This gear sits in the middle of a toy's reduction gearbox, between a faster and a slower nylon gear. All teeth have module 0.5 and a pressure angle of 20 degrees.

- Turns freely on a fixed 2 mm steel pin, greased.
- A boss on one side ends at x = 0; a rib on the other side stands at x = 6.8. The gear runs between them.
- Drives a 30-tooth nylon wheel, profile shift -0.35, at x = 0.1 to 3.1, centre distance 10 mm, reduction 3:1.
- Is driven by a 10-tooth nylon pinion, shift +0.35, at x = 3.6 to 7.1, centre distance 10 mm, reduction 3:1.
- Runs at 585 rpm and carries up to 9 mN m when the toy's slip clutch lets go.
- 100,000 a year, used indoors.

Two meshes at 3:1 and 10 mm centres call for a 10-tooth pinion and a 30-tooth wheel on one axis. Moulded as one piece, they need no joint to carry the torque. Acetal runs well on steel and on the two nylon neighbours.

The pinion has the tighter job: 9 mN m at its 2.5 mm pitch radius is 3.6 N. Over a 3 mm face, with a form factor near 0.3, the tooth root sees about 8 MPa. A shift of +0.35 thickens these roots, which ten plain teeth would undercut. The wheel takes -0.35, so both centre distances stay standard.

The pinion is 3.5 mm long and the wheel 3 mm wide. Together they leave 0.3 mm of end play between boss and rib. A 2.1 mm bore gives 0.1 mm on the pin and leaves about 1 mm of wall under the pinion's teeth.

The part in CadQuery (millimetres):

```python
"""Second gear. Here x = 0 is the pinion's free end, which stands at x = 0.1 in the brief, 0.1 mm off the boss."""

import math
import cadquery as cq

MODULE, SHIFT, BACKLASH, FACE, GEAR_GAP = 0.5, 0.35, 0.05, 3, 0.5
STAGES = [(12, 36), (10, 30), (10, 30), (8, 32)]  # pinion and wheel, from the crank up to the motor
STAGE_X = [-4.1, *(0.2 + k * (FACE + GEAR_GAP) for k in range(3))]  # where each stage starts, from the gearbox's own datum; only the step from one to the next counts here
GEAR_PIN_D = 2


def gear_teeth(teeth, shift, x, width, turn=0.0):
    """Involute teeth about the x axis, 20 degree pressure angle; at turn 0 a tooth points up."""
    pitch, pressure = MODULE * teeth / 2, math.radians(20)
    base, root, tip = pitch * math.cos(pressure), pitch - MODULE * (1.25 - shift), pitch + MODULE * (0.9 + shift)

    def involute(r):
        a = math.acos(min(base / r, 1))
        return math.tan(a) - a

    def half(r):
        return (math.pi / 2 + 2 * shift * math.tan(pressure) - BACKLASH / MODULE) / teeth + involute(pitch) - involute(r)

    def at(r, side, k):
        a = math.pi / 2 + math.radians(turn) + 2 * math.pi * k / teeth + side * half(r)
        return r * math.cos(a), r * math.sin(a)

    low = max(base, root + 0.1)
    middle = (low + tip) / 2
    outline = cq.Workplane("YZ", origin=(x, 0, 0)).moveTo(*at(root, 1, -1))
    for k in range(teeth):
        outline = (
            outline.lineTo(*at(root, -1, k))
            .lineTo(*at(low, -1, k))
            .threePointArc(at(middle, -1, k), at(tip, -1, k))
            .lineTo(*at(tip, 1, k))
            .threePointArc(at(middle, 1, k), at(low, 1, k))
            .lineTo(*at(root, 1, k))
        )
    return outline.close().extrude(width)


stage = 1

pinion, wheel, length = STAGES[stage][0], STAGES[stage + 1][1], STAGE_X[stage + 1] - STAGE_X[stage]
gear = gear_teeth(pinion, SHIFT, 0, length, 180).union(gear_teeth(wheel, -SHIFT, length, FACE, 180 / wheel))
bore = cq.Workplane("YZ", origin=(-1, 0, 0)).circle((GEAR_PIN_D + 0.1) / 2).extrude(10)

result = gear.cut(bore)
```
